The robot's carriage needs a wall on its left side. It closes the gap beside the motors and carries one side of their sheet housing.

Measure y from the beam's front face and z from the top of the carriage plate. The plate is aluminium, 25 mm thick, with its left edge at x = −343 from y = −20 to 703. The housing's inner face is at x = −353. Its skirt starts at y = 325 and its lower edge is at z = 93. Ahead of the skirt, the housing's side reaches forward to y = 80, with its lower edge at z = 108. It has holes for M5 screws at y = 345, 500 and 680, z = 103. Ahead of the wall, a sheet cover ends on a slope from (y, z) = (−60, 4) to (67, 120). Leave a visible gap there.

The housing weighs about 4 kg, shared with the far side, and an end stop can brake the carriage at 52 m/s². Number needed: 60 a year.

There are 10 mm between plate edge and housing, so a flat wall 10 mm thick fills the space and needs no brackets. Half of 4 kg at 52 m/s² is only 104 N, so strength hardly matters. The thickness serves the threads and lets the wall stand unbraced.

It is milled from aluminium plate, to stay light on a moving carriage. The lower 25 mm covers the plate's edge, where four M6 button screws at 190 mm pitch hold it. The top is at z = 113. That gives the housing's skirt 20 mm of overlap and puts its three M5 threads in the middle of it. Ahead of the skirt, the housing's side still overlaps the wall by 5 mm.

The front edge slopes back from (−46, 0) to (72, 113), roughly along the cover's end, and stays at least 8 mm clear.

The model, in FreeCAD:

```python
"""Left wall."""

import FreeCAD as App
import Part
from FreeCAD import Vector

X = Vector(1, 0, 0)
CLEARANCE = {6: 6.6}  # ISO 273, medium


def row(count, pitch, middle=0):
    return [middle + (k - (count - 1) / 2) * pitch for k in range(count)]


DECK_T = 25
DECK_X, DECK_Y = (-343, 198), (-20, 703)
WALL_T, WALL_H = 10, 113
FRAME_X = (DECK_X[0] - WALL_T, DECK_X[1] + WALL_T)  # between the side covers
WALL_SCREWS = [Vector(DECK_X[0], y, -DECK_T / 2) for y in row(4, 190, 360)]
HOUSING_SCREWS = [Vector(FRAME_X[0], y, WALL_H - 10) for y in (345, 500, 680)]


def holes(points, way, d, depth):
    return [Part.makeCylinder(d / 2, depth, p, way) for p in points]


x = FRAME_X[0]
corners = [(-46, 0), (DECK_Y[0], -DECK_T), (DECK_Y[1], -DECK_T), (DECK_Y[1], WALL_H), (72, WALL_H)]
outline = Part.makePolygon([Vector(x, y, z) for y, z in corners + corners[:1]])
wall = Part.Face(outline).extrude(X * WALL_T)
wall = wall.cut(holes(WALL_SCREWS, -X, CLEARANCE[6], WALL_T))
wall = wall.cut(holes(HOUSING_SCREWS, X, 5, WALL_T))

result = wall
Part.show(result)
```
